Motor and cable plugs in a robot's elbow are reached through a sloping hatch, whose cast cover must seal against coolant to IP67 and come off for service. From the centre of the flat joint face, with the first number uphill, the cover's rim spans ±89 by ±58 mm with 6 mm corners, the hatch opening runs from -81 to 78 by ±52 with 6 mm corners, and M4 screws in cast bosses of 6 mm radius pass at (-76, ±52.5), (-4, ±52.5) and (80, ±50). One goes into each of 3,000 arms a year. The cover is hollow, and between screws its wall stands on the joint only 3.3 mm wide along the sides and 4.8 mm at the lower end, flush with the rim's outer edge.

For a flat face this size I take a one-piece ring of 1 mm nitrile sheet, cut on a steel-rule die and pressed to about 0.8 mm.

The strip is 6 mm wide along the sides, 8 at the lower end and 11 at the upper. Between screws the cover's wall presses only the outer 3.2 mm of it along the sides and 4.7 at the lower end; the rest seals nothing. The side screws lie only 0.5 mm outside the opening's edge, so their 4.5 mm holes would break into it. An eye of 5.7 mm radius round each screw carries the rubber inward over the boss and leaves 3.4 mm beyond the hole. The upper screws sit close to the opening's corners and get the same eyes.

The weak spot is the lower end, where 105 mm lie between screws. The cover's rim has to press the rubber there, which a water test must prove. The same test must prove the narrow pressed band along the sides.

CAD program (CadQuery, mm):

```python
"""Elbow gasket."""

import cadquery as cq


def grid(us, vs):
    return [(u, v) for u in us for v in vs]


def oblong(u0, u1, v0, v1, radius):
    """A gasket-thick plate with rounded corners."""
    return (
        cq.Workplane("XY", origin=((u0 + u1) / 2, (v0 + v1) / 2, 0))
        .rect(u1 - u0, v1 - v0)
        .extrude(GASKET)
        .edges("|Z")
        .fillet(radius)
    )


GASKET = 1
RIM = 5.5  # from the cover's long edges to its four side screws
CLEAR = {3: 3.4, 4: 4.5, 5: 5.5, 10: 11}
ELBOW_HALF = 58
HATCH_SCREWS = [*grid((-76, -4), (-52.5, 52.5)), *grid((80,), (-50, 50))]
inset = 0.1

outline = oblong(-89 + inset, 89 - inset, -ELBOW_HALF + inset, ELBOW_HALF - inset, 6 - inset)
pads = cq.Workplane("XY").pushPoints(HATCH_SCREWS).circle(RIM + 0.2).extrude(GASKET)
screws = cq.Workplane("XY").pushPoints(HATCH_SCREWS).circle(CLEAR[4] / 2).extrude(GASKET)

# the opening leaves a pad around each screw
opening = oblong(-81, 78, -52, 52, 6).cut(pads)

result = outline.cut(opening).cut(screws)
```
